- First gear of a small drive: it turns a 30-tooth nylon crown gear at a third of the motor's speed.
- Motor shaft: 2 mm across, with a flat 0.6 mm from its axis along its last 5 mm. It ends 9.5 mm from the can's face, and the nose takes the first 1.6 mm.
- Crown teeth: module 0.5, 20 degrees. They lie 6.4 to 7.7 mm from the can's face. Their tips come to 2.35 mm from the motor's axis and their roots lie at 3.27 mm.
- A trough 7.6 mm wide surrounds the shaft.
- 7,500 rpm at 0.8 mN m; 2.5 mN m at a stall. Greased once, for life.
- It must be pushed on by hand press and never slip.
- 100,000 a year.

A third of 30 teeth gives 10, on a pitch radius of 2.5 mm. The stall puts only 2.5 / 2.5 = 1 N on a tooth, so plastic will do. Acetal runs quietly against the nylon crown.

Ten plain teeth would be badly undercut. I shift the profile outward by 0.3 module, which thickens the roots and leaves 1 mm of plastic between root and bore. The tips reach 3.1 mm, 0.17 short of the crown's roots.

The bore is D-shaped, so the flat carries the torque. Its round part is 0.024 mm under the shaft, enough to hold the gear in place. A 0.2 mm chamfer at one end leads it on.

At 5 mm long, flush with the shaft's end, it covers 4.5 to 9.5 mm from the can. The crown's teeth run near its middle, so a small error in pressing doesn't matter. The teeth are straight and come out of the mould endways.

The part in build123d (millimetres):

```python
"""Pinion. z = 0 is its chamfered end, which goes on first and lies 4.5 mm from the can's face; +z points away from the can."""

import functools
import math
from build123d import *

MODULE = 0.5
PINION_TEETH = 10
WHEEL_TEETH = 40
SHIFT = 0.3
BACKLASH = 0.06
PRESSURE, ADDENDUM = math.radians(20), {PINION_TEETH: 0.9, WHEEL_TEETH: 1.05}
MOTOR_SHAFT = (2, 9.5)
PINION_L = 5
SHAFT_FLAT = 0.6


def tooth_angle(teeth, module, shift, radius):
    """Half the angle that an involute tooth takes at that radius."""
    base = module * teeth / 2 * math.cos(PRESSURE)
    roll = math.acos(min(base / radius, 1))
    thickness = module * (math.pi / 2 + 2 * shift * math.tan(PRESSURE)) - BACKLASH
    return thickness / (module * teeth) + math.tan(PRESSURE) - PRESSURE - math.tan(roll) + roll


def spur(teeth, shift, z):
    """The outline of a spur gear, with a tooth on +x."""
    pitch = MODULE * teeth / 2
    root, tip = pitch + MODULE * (shift - 1.25), pitch + MODULE * (shift + ADDENDUM[teeth])
    start = max(root, pitch * math.cos(PRESSURE))
    spot = lambda r, a: Vector(r * math.cos(a), r * math.sin(a), z)
    half, step = functools.partial(tooth_angle, teeth, MODULE, shift), 2 * math.pi / teeth
    edges = []
    for middle in (k * step for k in range(teeth)):
        for side in (-1, 1):
            edges.append(Edge.make_three_point_arc(*(spot(r, middle + side * half(r)) for r in (start, (start + tip) / 2, tip))))
            if root < start:
                edges.append(Edge.make_line(*(spot(r, middle + side * half(r)) for r in (root, start))))
        edges.append(Edge.make_line(spot(tip, middle - half(tip)), spot(tip, middle + half(tip))))
        edges.append(Edge.make_line(spot(root, middle + half(root)), spot(root, middle + step - half(root))))
    return Face(Wire(edges))


def teeth(count, shift, z0, z1):
    extrude(spur(count, shift, z0), z1 - z0, dir=(0, 0, 1))


with BuildPart() as gear:
    teeth(PINION_TEETH, SHIFT, 0, PINION_L)
    with BuildSketch():
        Circle(MOTOR_SHAFT[0] / 2 - 0.012)
        split(bisect_by=Plane.YZ.offset(SHAFT_FLAT), keep=Keep.BOTTOM)
    extrude(amount=PINION_L, mode=Mode.SUBTRACT)
    chamfer(gear.faces().sort_by(Axis.Z)[0].inner_wires()[0].edges(), 0.2)

result = gear.part
```
